The thin skirt of a shop robot is screwed to upright posts inside its flanks. A packer is needed between skirt and post, or the screws would pull the skirt in.

- Post: 15 mm wide over all, with a flat face 7.5 mm wide that lies 250 mm from the robot's middle plane and 109 mm behind centre.
- Skirt: its inner face lies 8 to 11 mm outside the post's face, curved both ways. Its screw holes are 4.5 mm wide at the left rear and 9 mm at the right front.
- Two M4 screws, at 81 and 211 mm above the floor.
- The piece serves at the left rear, where long screws pass straight through, and, turned half round, at the right front. There the heads, 7.6 mm across, must disappear inside the skirt's surface, and 16 mm screws must reach 9 mm into the post.
- It stays with the skirt when that comes off.
- Each robot needs two: 300 a year.

A flat packer would touch the curved skirt at one spot and dent it. I print the piece in nylon, so that its outer face has the skirt's curve, with 0.2 mm left for glue. Bonded to the skirt, it comes off with it.

It is 16 mm wide, slightly more than the post, and 146 mm high, which leaves 8 mm beyond each screw. One long pad keeps both screws in line, and at the left rear it spreads their force over the skirt. At the right front the heads pass through the skirt and clamp only the pad. There the glue alone holds the skirt to the pad, so it must cover the whole outer face, about 2200 mm².

The sunk heads decide the rest. A 16 mm screw that reaches 9 mm into the post leaves 7 mm of pad under its head. The seats therefore lie 7 mm from the post's face, at the bottom of 9 mm wells that open toward the skirt. At the left rear the same wells do no harm, as the long screws pass through their 4.5 mm holes. One shape thus serves two corners.

The model, in build123d:

```python
"""Rear boot pad."""

import functools
import math
from build123d import *

REAR = 1
CLEAR = {2: 2.4, 3: 3.4, 4: 4.5, 5: 5.5, 6: 6.6, 8: 9}  # ISO 273 clearance holes
FAR = 600  # a cut that runs out of the piece


def grid(dx, dy, x=0, y=0):
    """The corners of a dx by dy rectangle about x, y; two points if one size is 0."""
    return sorted({(x + i * dx / 2, y + j * dy / 2) for i in (-1, 1) for j in (-1, 1)})


WALL = 3
SEAM = 1
SKIRT = ((20, 257, -295, 304, 64, 92), (90, 266, -304, 314, 60, 95), (170, 267, -306, 316, 58, 95), (260, 265, -303, 312, 56, 93))
FRONT_CROWN, REAR_CROWN, SIDE_CROWN = 1400, 1150, 4000


def row_at(rows, z):
    """A row's sizes at any height, on the smooth curve through all rows."""
    weights = [math.prod((z - b[0]) / (a[0] - b[0]) for b in rows if b is not a) for a in rows]
    return [sum(w * row[i] for w, row in zip(weights, rows)) for i in range(1, 6)]


SKIRT_TOP = 245
SKIRT_DRAFT = 1.1  # the flanks lean in from the seam between the halves
BOND = 0.1
BOOT_Z = 46
BOOT_TOP = SKIRT_TOP + SEAM / 2
STRIP_Y = 109
BOOT_SCREW_PITCH = 130
BOOT_SCREWS = grid(2 * STRIP_Y, BOOT_SCREW_PITCH, 0, (BOOT_Z + BOOT_TOP) / 2)
SKIRT_PAD_X = 250
SKIRT_SEAT_X = 257
SKIRT_SCREW_WELL = 9


def plan(rows, z, inset=0):
    """The outline seen from above at height z: four crowned sides and four corner radii."""
    half, front, rear, front_r, rear_r = row_at(rows, z)
    flanks = [(half, SIDE_CROWN, side + draft) for side in (0, 180) for draft in ((-SKIRT_DRAFT, SKIRT_DRAFT) if rows == SKIRT else (0,))]
    with BuildSketch() as outline:
        for reach, crown, angle in ((rear, REAR_CROWN, 90), (-front, FRONT_CROWN, 270), *flanks):
            with Locations(Rot(0, 0, angle + 180) * Pos(crown - reach, 0)):
                Circle(crown - inset, mode=Mode.ADD if angle == 90 else Mode.INTERSECT)
        fillet(outline.vertices().sort_by(Axis.Y)[:2], front_r - inset)
        fillet(outline.vertices().sort_by(Axis.Y)[-2:], rear_r - inset)
    return outline.sketch


@functools.cache
def skin(rows, inset=0):
    z0, z1 = rows[0][0], rows[-1][0]
    with BuildPart() as solid:
        loft([Pos(0, 0, z) * plan(rows, z, inset) for z in (z0 + (z1 - z0) * k / 5 for k in range(6))])
    return solid.part


def window(w, h, r, x=0, y=0):
    with BuildSketch() as outline:
        with Locations((x, y)):
            RectangleRounded(w, h, r)
    return outline.sketch


def discs(d, points):
    with BuildSketch() as outline:
        with Locations(*points):
            Circle(d / 2)
    return outline.sketch


end = REAR

with BuildPart() as pad:
    extrude(Plane.YZ.offset(SKIRT_PAD_X) * window(16, BOOT_SCREW_PITCH + 16, 5, end * STRIP_Y, (BOOT_Z + BOOT_TOP) / 2), 30)
    add(skin(SKIRT, WALL + 2 * BOND), mode=Mode.INTERSECT)
    extrude(Plane.YZ * discs(CLEAR[4], BOOT_SCREWS), FAR, mode=Mode.SUBTRACT)
    extrude(Plane.YZ.offset(SKIRT_SEAT_X) * discs(SKIRT_SCREW_WELL, BOOT_SCREWS), FAR, mode=Mode.SUBTRACT)

result = pad.part
```
